- Closes the filler of a 10 litre tank for crop chemicals. Wet gloves open it for every fill.
- Datum: the top of the filler neck, on its axis.
- Neck: outside thread M72 x 3, 14 mm long from the top. Below the thread it is 67.5 mm wide, down to a flange 29 mm below the top.
- Gasket: flat rubber ring, 70 mm outside, 56 mm inside, 2 mm thick, squeezed by 0.3 mm on the neck's top. It must stay in the cap.
- Air has to enter as 1 litre a minute leaves. A bought snap-in valve does this; it needs a 5 mm hole in a wall 4 mm thick.
- A wall stands 55 mm from the axis. A latch on it, higher than the cap, comes within 44 mm of the axis.
- 15 a year, no tooling.

Grip wants a large cap, and the latch allows 88 mm. I take 86 mm, with twelve flutes 2.5 mm deep for a wet glove. They end 9 mm above the lower rim, which stays a full ring, and leave at least 4 mm of wall.

The roof is 4 mm thick, as the air valve needs, with its 5 mm hole in the centre. Under the roof a groove 73 mm wide and 6 mm high gives the threading tool its run-out. It also keeps the gasket, whose 70 mm is wider than the thread's crests.

The skirt reaches 20 mm below the neck's top. Thread engages over 9.7 mm, a little more than three turns, which is enough to seal. But the cap as drawn opens slowly: its skirt is threaded down to the mouth, so it must rise 20 mm, nearly seven turns, to come free. Before it is made, the lowest 6 mm of the skirt must be bored out to 73 mm. The engagement stays the same, and the cap then comes off in just under five turns.

Polypropylene withstands the chemicals and machines cleanly. At 15 a year it is turned and threaded from rod, then fluted with a plain cutter.

CAD program (build123d, mm):

```python
"""Filler cap. The underside of its roof lies on z = 0, 1.7 mm above the neck's top; a groove there ends the thread and keeps the gasket. Flutes give a wet glove its grip."""

import math
from build123d import *

CUT = Mode.SUBTRACT
BASED = (Align.CENTER, Align.CENTER, Align.MIN)
LEAD = 0.5  # the groove is this much deeper than the thread
FILLER_THREAD = 72
CAP_D, CAP_H, CAP_ROOF, CAP_VENT, CAP_RELIEF = 86, 26, 4, 5, 6
FLUTES, FLUTE_D, FLUTE_DEPTH, FLUTE_H = 12, 9.525, 2.5, 17


def sin(angle):
    return math.sin(math.radians(angle))


def cos(angle):
    return math.cos(math.radians(angle))


def circle_of(diameter, angles):
    return [(diameter / 2 * cos(a), diameter / 2 * sin(a)) for a in angles]


FLUTE_SPOTS = circle_of(CAP_D + FLUTE_D - 2 * FLUTE_DEPTH, range(0, 360, 360 // FLUTES))


def holes(d, spots, z0, z1):
    with Locations(*[(x, y, min(z0, z1)) for x, y in spots]):
        Cylinder(d / 2, abs(z1 - z0), align=BASED, mode=CUT)


def turned(profile, mode=Mode.ADD):
    """Revolves (radius, height) points about z."""
    with BuildSketch(Plane.XZ) as section:
        Polygon(*profile, align=None)
    revolve(section.sketch, Axis.Z, mode=mode)


r, thread, mouth = CAP_D / 2, FILLER_THREAD / 2, CAP_ROOF - CAP_H
with BuildPart() as cap:
    turned([(CAP_VENT / 2, 0), (thread + LEAD, 0), (thread + LEAD, -CAP_RELIEF), (thread, -CAP_RELIEF), (thread, mouth), (r - 1, mouth), (r, mouth + 1),
            (r, CAP_ROOF - 2), (r - 2, CAP_ROOF), (CAP_VENT / 2, CAP_ROOF)])
    holes(FLUTE_D, FLUTE_SPOTS, CAP_ROOF - FLUTE_H, CAP_ROOF)

result = cap.part
```
